An optical encoder board, 43 mm across, has to stand at a fixed height over a turning glass disc at the rear of a servo motor, near 85 °C. From the face that carries the whole (z rearward, y up, centre on the shaft), the board's underside lies at z 7.3 mm; it has 2.5 mm holes at radius 19 mm, at 30°, 150° and 270° from +x, for M2 screws that reach threads in that face, and 1.6 mm holes at (±19, −4). The face lies inside a round register of 46 mm, the disc is 26 mm wide and spins at z 4.4 to 5.0, and a sleeve of wires, 2 mm thick, passes over the board's top edge. Before the screws are tightened, the board must shift 0.2 mm any way to centre its sensor; 100,000 a year are needed.

Height over the disc must hold while the motor warms up, so the carrier is moulded in PPS-GF40, which stays stiff and keeps its size at 85 °C.

It is a ring with a foot 1.6 mm thick and a wall of about 1.5 mm, which rises to z 7.3. The foot is 45.6 mm across, so it can move 0.2 mm each way in the register. The screw holes are 2.5 mm and let it: an M2 screw has 0.25 mm round it. The 29 mm bore stays 1.5 mm clear of the disc.

Three posts carry the clamping force straight from the board to the face. Two pegs of 1.4 mm enter the 1.6 mm holes, so the board fits at one angle only and moves with the carrier. A gap 10 mm wide in the top of the wall lets the wires by.

The gate sits on a flat of the foot's rim, 0.6 mm back, so its scar can't use up the play.

The part in build123d (millimetres):

```python
"""Encoder carrier. Its play in the bracket's register lets the sensor be centred on the disc's track before the screws are tightened."""

from build123d import *

FRAME_END = 50
BRACKET_T = 3
BRACKET_END = FRAME_END + BRACKET_T
REAR_SPIGOT_BORE = 46
BOARD_D = 43
BOARD_T = 1.2
BOARD_Z = 60.3
BOARD_SCREW_R, BOARD_SCREW_TURN = 19, 30
BOARD_SCREWS = [tuple(place.position)[:2] for place in PolarLocations(BOARD_SCREW_R, 3, BOARD_SCREW_TURN).local_locations]
BOARD_PEGS = [(-19, -4), (19, -4)]
PEG_D = 1.4
BOARD_HOLE = 2.5
CARRIER_FOOT_T, CARRIER_BORE, CARRIER_WALL, CARRIER_GAP = 1.6, 29, 1.5, 10
CARRIER_FLAT = 22.2  # a flat on the foot's rim keeps the gate's vestige off the bracket's register
LOW = (Align.CENTER, Align.CENTER, Align.MIN)


def outline(points, plane=Plane.XY):
    """A closed outline through (x, y); a third number rounds that corner."""
    with BuildSketch(plane) as sketch:
        with BuildLine():
            Polyline(*[p[:2] for p in points], close=True)
        make_face()
        for x, y, radius in [p for p in points if len(p) > 2]:
            fillet(sketch.vertices().sort_by_distance((x, y))[0], radius)
    return sketch.sketch


def half_section(points):
    """The outline (radius, z) of a round feature."""
    return outline(points, Plane.XZ)


def mirrored(points):
    """The right half of an outline, followed by its left half."""
    return [*points, *[(-p[0], *p[1:]) for p in points[::-1]]]


foot, wall, high = REAR_SPIGOT_BORE / 2 - 0.2, BOARD_D / 2, BOARD_Z - BRACKET_END
with BuildPart() as carrier:
    revolve(half_section([(CARRIER_BORE / 2, 0), (foot - 0.3, 0), (foot, 0.3), (foot, CARRIER_FOOT_T), (wall + 0.15, CARRIER_FOOT_T, 0.5), (wall, high),
                          (wall - CARRIER_WALL + 0.2, high), (wall - CARRIER_WALL, CARRIER_FOOT_T, 0.5), (CARRIER_BORE / 2, CARRIER_FOOT_T)]), Axis.Z)
    extrude(outline(mirrored([(CARRIER_GAP / 2 - 0.3, high / 2, 1), (CARRIER_GAP / 2, high + 1)]), Plane.XZ), amount=BOARD_D, dir=(0, 1, 0),
            mode=Mode.SUBTRACT)  # way for the lead
    with Locations((0, -CARRIER_FLAT)):
        Box(BOARD_D, CARRIER_WALL, CARRIER_FOOT_T, align=(Align.CENTER, Align.MAX, Align.MIN), mode=Mode.SUBTRACT)  # flat for the gate
    with Locations(*BOARD_SCREWS):
        Cone(2.6, 2.45, high, align=LOW)
        Cone(BOARD_HOLE / 2, BOARD_HOLE / 2 + 0.1, high, align=LOW, mode=Mode.SUBTRACT)
    with Locations(*BOARD_PEGS):
        Cone(1.5, 1.35, high, align=LOW)
        with Locations((0, 0, high)):
            Cylinder(PEG_D / 2, BOARD_T, align=LOW)
    chamfer(carrier.edges().group_by(Axis.Z)[-1], 0.3)

result = carrier.part
```
